To free a syringe pump's carriage by hand, its nut slides sideways off the lead screw. Distances in mm from the screw's axis, positive towards the release knob.
- Carriage: 12 mm bore across the screw, closed at -19.5. A 2 mm key pin at -14.4, parallel to the screw, must stop the nut turning.
- Screw: stainless, 5/16-24 (7.94 diameter), 29 degree flanks.
- Release: the nut moves 1.5 away from the knob and must then clear the screw.
- Spring: 10 outside, 8 inside, pressing at +18 with 24 N.
- Gland: 6.2 bore, from 31 to 40.
- Knob: 6 mm bore; an M5 lock nut, 6.2 high, on a 1 mm washer seated at 51.8, pulls the nut into mesh and takes up wear. The knob ends at 60.3.
- Loads in mesh: 404 N along the screw, 104 N pushing the nut away from the knob.
- 1000 a year.

The thread lies on the side of the screw away from the knob. Pulling on the stem then draws it into mesh, and moving inward frees it.

Nut and stem are one piece of phosphor bronze, which wears well against stainless steel. It is turned, then tapped across. A second hole, 8.5 mm in diameter and set 1.5 mm towards the stem, removes the near half of the thread. After the release stroke the screw lies in the middle of it, with 0.28 mm clear all round.

The body is 11.95 mm in diameter, to slide in its bore. Beside the screw two webs remain, about 20 mm² together, and the 104 N loads them to 5 MPa.

The tail is forked 2.1 mm wide and 5.5 mm deep. Released, the key still has 0.4 mm to the slot's bottom.

The shoulder at 18 mm seats the spring. The 5.95 mm stem steps down to M5 at 50.3 mm, which is 1.5 mm short of the washer's seat, so the lock nut can draw the thread in as it wears.

CAD program (build123d, mm):

```python
"""Half nut. The stem points along z from the lead screw; the thread lies on the far side of it."""

from build123d import *

SCREW_D = 7.94
PLAY = 0.05
PUSHER_W = 76
NUT_D = 12
NUT_FROM = -17
NUT_TO = 18
NUT_TRAVEL = 1.5
NUT_RELIEF = 8.5
FORK_W = 2.1
FORK_L = 5.5
STEM_D = 6
STEM_END_D = 5
TAKE_UP = 1.5
GLAND_T = 2
KNOB_L = 18
KNOB_SEAT = 9.5
PIN_OUT = 2.3
KNOB_AT = PUSHER_W / 2 + GLAND_T + PIN_OUT
STEM_STEP, STEM_TOP = KNOB_AT + KNOB_SEAT - TAKE_UP, KNOB_AT + KNOB_L - 0.5
UP = (Align.CENTER, Align.CENTER, Align.MIN)
CUT = Mode.SUBTRACT


def turned(*profile):
    """A round piece about z, from (diameter, z) corners."""
    with BuildPart() as piece:
        with BuildSketch(Plane.XZ):
            Polygon(*[(d / 2, z) for d, z in profile], align=None)
        revolve(axis=Axis.Z)
    return piece.part


body, stem = NUT_D - PLAY, STEM_D - PLAY
with BuildPart() as nut:
    add(turned((0, NUT_FROM), (body - 1, NUT_FROM), (body, NUT_FROM + 0.5), (body, NUT_TO), (stem, NUT_TO),
               (stem, STEM_STEP), (STEM_END_D, STEM_STEP), (STEM_END_D, STEM_TOP - 0.5), (STEM_END_D - 1, STEM_TOP), (0, STEM_TOP)))
    with BuildSketch(Plane.XZ):
        Circle(SCREW_D / 2)
        with Locations((0, NUT_TRAVEL)):
            Circle(NUT_RELIEF / 2)
    extrude(amount=NUT_D, both=True, mode=CUT)
    with Locations((0, 0, NUT_FROM)):  # fork that slides on the key
        Box(FORK_W, NUT_D, FORK_L, align=UP, mode=CUT)

result = nut.part
```
